- Holds the far end of a worm under a plate in a spacecraft's boom drive, and takes the worm's thrust.
- Datum: y = 0 is the plane that backs the thrust bearing, with the worm towards +y. The worm's axis is at x = 0, 9.6 mm below the plate.
- Thrust bearing 4 x 10 x 4. Behind it a radial bearing 4 x 9 x 4, which must be free to shift 0.5 mm either way and take no thrust. The shaft ends at y = -4.5.
- Plate: M2.5 threads at x = ±3.2, y = -9; a 2 mm dowel at x = 0, y = -2.5, standing out 3.
- A motor's case passes at x = 7, and the floor lies 19.2 below the plate.
- Thrust 140 N running, 290 N peak, towards -y.
- Vacuum; two a year.

Both bearings sit in one stepped bore, cut from the front in one setting so that they share an axis. It has a 10.1 mm recess, 2.5 deep, for the thrust bearing. Then comes a 9.02 mm slip seat, 1 mm longer than the radial bearing, so that this floats, and a 7.5 mm relief for the shaft's end.

The block is 12.6 mm wide and 16 high. This leaves 1.25 mm beside the recess and 0.7 mm to the motor. Behind the bore, solid metal carries the two screws.

The screws lie only 3 mm from the back edge, which is the price of the short length of 14.5 mm. At the peak each is pulled with 290 × 9.6/3/2 = 460 N, which an M2.5 screw holds. The dowel fixes the worm's end play. Milled 6061-T6 is stiff enough, and needs no tool of its own.

The part in CadQuery (millimetres):

```python
"""Thrust block, drawn where it stands in the spacecraft: the brief's x = 0, y = 0 is here x = 21.1, y = -17, and the plate's underside is z = 32."""

import cadquery as cq

LEAD_IN = 0.3
CLEARANCE = {2: 2.4, 2.5: 2.9, 2.845: 3.1, 3: 3.4}
SLIP = 2.05
Z_PLATE = 32
Z_DRIVE = 22.4
WORM_X = 21.1
THRUST_Y = -17
BLOCK_L = 12
BLOCK_W = 12.6
BLOCK_SCREWS = [(WORM_X + x, THRUST_Y - 9) for x in (-3.2, 3.2)]
BLOCK_DOWEL = (WORM_X, THRUST_Y - 2.5)
SMALL_BEARING = (4, 9, 4)
THRUST_BEARING = (4, 10, 4)
THRUST_SEAT = THRUST_BEARING[1] + 0.1
THRUST_SUNK = 2.5
SMALL_SEAT, SMALL_FLOAT, BEARING_THROAT = SMALL_BEARING[1] + 0.02, 0.5, 7.5  # the worm's radial bearings float in slip seats, and take no thrust


def reamed(d, depth):
    """A blind pin hole, drilled 0.6 deeper."""
    drill = round(d - 0.2, 1)
    return [
        (0, 0),
        (d / 2 + 0.2, 0),
        (d / 2, -0.2),
        (d / 2, -depth),
        (drill / 2, -depth),
        (drill / 2, -depth - 0.6),
        (0, -depth - 0.6 - 0.3 * drill),
    ]


DRIVE_SEAT = 16


def worm_seats(body, face, throat):
    """A thrust bearing's recess, the radial bearing's seat under it, and room for the shaft."""
    return (
        body.copyWorkplane(face)
        .circle(THRUST_SEAT / 2)
        .cutBlind(THRUST_SUNK)
        .faces(">Y")
        .edges("%CIRCLE")
        .chamfer(LEAD_IN)
        .copyWorkplane(face)
        .circle(SMALL_SEAT / 2)
        .cutBlind(THRUST_SUNK + SMALL_BEARING[2] + 2 * SMALL_FLOAT)
        .copyWorkplane(face)
        .circle(BEARING_THROAT / 2)
        .cutBlind(THRUST_SUNK + throat)
    )


block = cq.Workplane("XY", origin=(WORM_X, THRUST_Y - BLOCK_L, Z_PLATE - DRIVE_SEAT)).box(
    BLOCK_W, BLOCK_L + THRUST_SUNK, DRIVE_SEAT, centered=(True, False, False)
)
block = worm_seats(
    block,
    cq.Workplane("XZ", origin=(WORM_X, THRUST_Y + THRUST_SUNK, Z_DRIVE)),
    SMALL_BEARING[2] + 2,
)
screws = (
    cq.Workplane("XY", origin=(0, 0, Z_PLATE))
    .pushPoints(BLOCK_SCREWS)
    .circle(CLEARANCE[2.5] / 2)
    .extrude(-DRIVE_SEAT)
)
dowel = (
    cq.Workplane("XZ", origin=(*BLOCK_DOWEL, Z_PLATE))
    .polyline(reamed(SLIP, 3.2))
    .close()
    .revolve(360, (0, 0, 0), (0, 1, 0))
)

result = block.cut(screws).cut(dowel)
```
